Two toothed belts run dry in a long case on the side of a robot's wrist, while stone slurry splashes the outside. Between the case's machined rim and its flat 3 mm aluminium cover we need a seal, 60 a year. The rim is round-ended: its end centres are 243.5 mm apart, it is 150 mm wide outside and 124 inside. Eight M5 screws follow the middle of the rim, one at each tip and three along each side. The cover comes off whenever the belts are tensioned, and traces of gear oil may reach the seal.

The cover is opened for service, so a loose flat gasket suits better than sealant, which would have to be scraped off each time. NBR stands both water and oil.

The gasket fills the whole rim, 13 mm wide, so the cover is supported evenly and no ledge collects slurry. The screws pass through 5.5 mm holes in the middle of the band, which leaves 3.75 mm of rubber on each side of a hole.

It is cut from 1.5 mm sheet and tightened to about 1.2, a squeeze of a fifth. Solid NBR won't seal here: it pushes back with at least 0.8 MPa, or 10 N on each millimetre of rim. Between screws up to 122 mm apart that is enough to bow the cover by about 1 mm, so midway nearly the whole squeeze of 0.3 is lost, and slurry gets in. So the sheet is soft closed-cell NBR sponge, which pushes back with about 0.06 MPa and bows the cover by only 0.08 mm. The screws are turned until 1.2 mm is left, not to a torque, and thread locker holds them.

A knife plotter needs no die, which is sensible for 60 pieces. The sponge must not be laser cut: it is often blended with PVC, which gives off hydrogen chloride when it burns.

The part in build123d (millimetres):

```python
"""Belt gasket."""

from build123d import *

CLEAR = {3: 3.4, 4: 4.5, 5: 5.5, 6: 6.6, 8: 9, 10: 11, 12: 13.5, 16: 17.5, 20: 22, 24: 26}
CROSS_X = -243.5  # x of the rim's far end centre; the other is at 0
BELT_RIM_Y = -174
BELT_CASE_D = 150
BELT_ROOM_D = 124
BELT_COVER_R = (BELT_CASE_D + BELT_ROOM_D) / 4
BELT_COVER_SCREWS = [(x, BELT_RIM_Y, side * BELT_COVER_R) for x in (CROSS_X, CROSS_X / 2, 0) for side in (-1, 1)] + [(CROSS_X - BELT_COVER_R, BELT_RIM_Y, 0), (BELT_COVER_R, BELT_RIM_Y, 0)]
GASKET = 1.5  # soft closed-cell NBR sponge: solid NBR would bow the cover and open the seal
thick = GASKET
opening = BELT_ROOM_D

with BuildPart() as plate:
    with BuildSketch():
        with Locations((CROSS_X / 2, 0)):
            SlotCenterToCenter(-CROSS_X, BELT_CASE_D)
            if opening:
                SlotCenterToCenter(-CROSS_X, opening, mode=Mode.SUBTRACT)
        with Locations(*[(x, z) for x, _, z in BELT_COVER_SCREWS]):
            Circle(CLEAR[5] / 2, mode=Mode.SUBTRACT)
    extrude(amount=thick)

result = plate.part
```
